Inside a robot's elbow, a 400 W servo motor drives a hollow shaft that lies beside it. This is the gear on that shaft.

- The motor's pinion has 44 teeth, module 1.5, 12 mm wide. The shafts are 66 mm apart, and the ratio is 1:1.
- The shaft is 16.97 mm across at its end, with a flat 0.5 mm deep. It turns in both directions.
- Measured from the gear's outer face, another gear starts 21 mm further along the shaft.
- Torque is 1.27 Nm steady and about three times that in peaks. Speed reaches 5,700 rpm.

The gears run in grease in a closed room. Play here is felt in the wrist, so the gear must not work loose on its shaft. 20 a year.

The ratio and centre distance leave no choice of teeth: 44 at module 1.5, with a 66 mm pitch circle. Steady torque puts only 1.27/0.033 = 38 N on them, so wear decides the material. I use 16MnCr5, turned, hobbed and case-hardened, with the bore ground afterwards.

The teeth are 12 mm wide to match the pinion. An 8 mm hub of 28 mm diameter follows, which makes 20 mm and leaves 1 mm to the next gear. The hub's 5.5 mm wall holds an M4 set screw on the shaft's flat. Retaining compound fills the bore's small play, so the gear cannot rock when the drive reverses.

Where the hub meets the toothed disc, the inner corner keeps 1 mm of metal as a slope. A sharp corner there could crack when the gear is quenched.

CAD program (build123d, mm):

```python
"""A6 gear."""

import math
from functools import cache
from build123d import *

def sin(angle):
    return math.sin(math.radians(angle))


def cos(angle):
    return math.cos(math.radians(angle))


LEAD_IN = 0.5
WRIST_MODULE = 1.5
A6_TEETH = (44, 44)
SPUR_W = 12
SPUR_HUB = (28, 8)
TUBE_D = 17
HIGH = (Align.CENTER, Align.CENTER, Align.MAX)
CUT = Mode.SUBTRACT


def seats(way, level, points=((0, 0),), frame=Location()):
    """Places on a face that looks along way ("+X" to "-Z") at that level; points give the other two coordinates."""
    k = "XYZ".index(way[1])
    normal = [(-1 if way[0] == "-" else 1) * (i == k) for i in range(3)]
    return [frame * Location(Plane((*p[:k], level, *p[k:]), (0, 1, 0) if k == 0 else (1, 0, 0), normal)) for p in points]


def lifted(places, height):
    return [place * Pos(0, 0, height) for place in places]


def drill(places, d, depth, above=0):
    with Locations(*lifted(places, above)):
        Cylinder(d / 2, depth + above, align=HIGH, mode=CUT)


def outline(points, radius=0):
    """A sketch of a polygon, with its corners rounded to one radius or to a radius each."""
    with BuildSketch() as sketch:
        with BuildLine():
            Polyline(*points, close=True)
        make_face()
        for point, r in zip(points, radius if isinstance(radius, (list, tuple)) else [radius] * len(points)):
            if r:
                fillet(sketch.vertices().sort_by_distance((*point, 0))[0], r)
    return sketch.sketch


def stepped(outside, bore=()):
    """The profile of a turned piece from its steps (diameter, from, to), each list running up Z."""
    inner = [(d, z) for d, *span in bore for z in span] or [(0, outside[0][1]), (0, outside[-1][2])]
    return [(d, z) for d, *span in outside for z in span] + inner[::-1]


def broken(profile, size=LEAD_IN):
    """The profile with a lead-in on each square outer corner."""
    points, out = [Vector(d / 2, z) for d, z in profile], []
    for a, b, c in zip(points[-1:] + points[:-1], points, points[1:] + points[:1]):
        if b.X and (b - a).cross(c - b).Z > 0 and abs((b - a).dot(c - b)) < 1e-6 and min((b - a).length, (c - b).length) > 2.4 * size:
            out += [b + (a - b).normalized() * size, b + (c - b).normalized() * size]
        else:
            out.append(b)
    return [(2 * p.X, p.Y) for p in out]


def eased(profile, corner):
    """The profile with 1 mm left standing in the inner corner (diameter, z) of a shoulder, where a quench would start a crack."""
    k = profile.index(corner)
    toward = lambda d, z: (corner[0] + 2 * (d > corner[0]), corner[1] + (z > corner[1]) - (z < corner[1]))
    return [*profile[:k], toward(*profile[k - 1]), toward(*profile[k + 1]), *profile[k + 1 :]]


def turned(profile):
    """Revolves a profile of (diameter, z) into the piece that is being built."""
    revolve(Plane.XZ * outline([(d / 2, z) for d, z in profile]), Axis.Z)


def half_tooth(module, teeth, radius, backlash):
    """Half the angle that a 20 degree involute tooth spans at that radius."""
    base = module * teeth / 2 * cos(20)
    involute = lambda a: math.tan(a) - a
    return math.degrees((math.pi / 2 - backlash / module) / teeth + involute(math.radians(20)) - involute(math.acos(min(base / radius, 1))))


def gear_outline(module, teeth, backlash, tip=1, root=1.25, turn=0):
    """An involute wheel with a tooth on X and rounded roots."""
    outer, inner = module * (teeth / 2 + tip), module * (teeth / 2 - root)
    fillet_r = 0.75 * inner * math.radians(180 / teeth - half_tooth(module, teeth, inner + 0.33 * module, backlash))
    start = max(inner + fillet_r, module * teeth / 2 * cos(20))
    flank = [(r, half_tooth(module, teeth, r, backlash)) for r in (start, 0.6 * start + 0.4 * outer, outer)]
    foot, sweep = flank[0][1] + math.degrees(0.1 * (start - inner - fillet_r) / inner), math.degrees(fillet_r / inner)
    rounding = [(inner + fillet_r, foot), (inner + 0.29 * fillet_r, foot + 0.29 * sweep), (inner, foot + sweep)]
    edges = []
    for k in range(teeth):
        at = lambda r, a: (r * cos(turn + 360 * k / teeth + a), r * sin(turn + 360 * k / teeth + a))
        for side in (-1, 1):
            edges += [Edge.make_three_point_arc(*(at(r, side * a) for r, a in arc)) for arc in (flank, rounding)]
            if start > inner + fillet_r:
                edges.append(Edge.make_line(at(inner + fillet_r, side * foot), at(start, side * flank[0][1])))
        edges.append(Edge.make_three_point_arc(at(outer, -flank[2][1]), at(outer, 0), at(outer, flank[2][1])))
        edges.append(Edge.make_three_point_arc(at(inner, foot + sweep), at(inner, 180 / teeth), at(inner, 360 / teeth - foot - sweep)))
    return Face(Wire(edges))


def hob(module, teeth, span):
    """Cuts the tooth gaps into a turned blank."""
    gaps = Face(Wire.make_circle(module * (teeth / 2 + 2))) - gear_outline(module, teeth, backlash_of(module), tip=1.1)
    extrude(gaps.moved(Pos(0, 0, span[0])), amount=span[1] - span[0], dir=(0, 0, 1), mode=CUT)


def backlash_of(module):
    return 0.05 * module


def tip_of(module, teeth):
    return module * (teeth + 2)


A6_GEAR = eased(stepped([(tip_of(WRIST_MODULE, A6_TEETH[1]), 0, SPUR_W), (SPUR_HUB[0], SPUR_W, SPUR_W + SPUR_HUB[1])], [(TUBE_D, 0, SPUR_W + SPUR_HUB[1])]), (SPUR_HUB[0], SPUR_W))
A6_GEAR_SCREW_Z = SPUR_W + SPUR_HUB[1] / 2


def spur_gear(blank, teeth):
    turned(broken(blank))
    hob(WRIST_MODULE, teeth, (0, SPUR_W))


@cache
def make_a6_gear():
    with BuildPart() as part:
        spur_gear(A6_GEAR, A6_TEETH[1])
        drill(seats("+X", SPUR_HUB[0] / 2, [(0, A6_GEAR_SCREW_Z)]), 4, SPUR_HUB[0] / 2)
    return part.part


result = make_a6_gear()
```
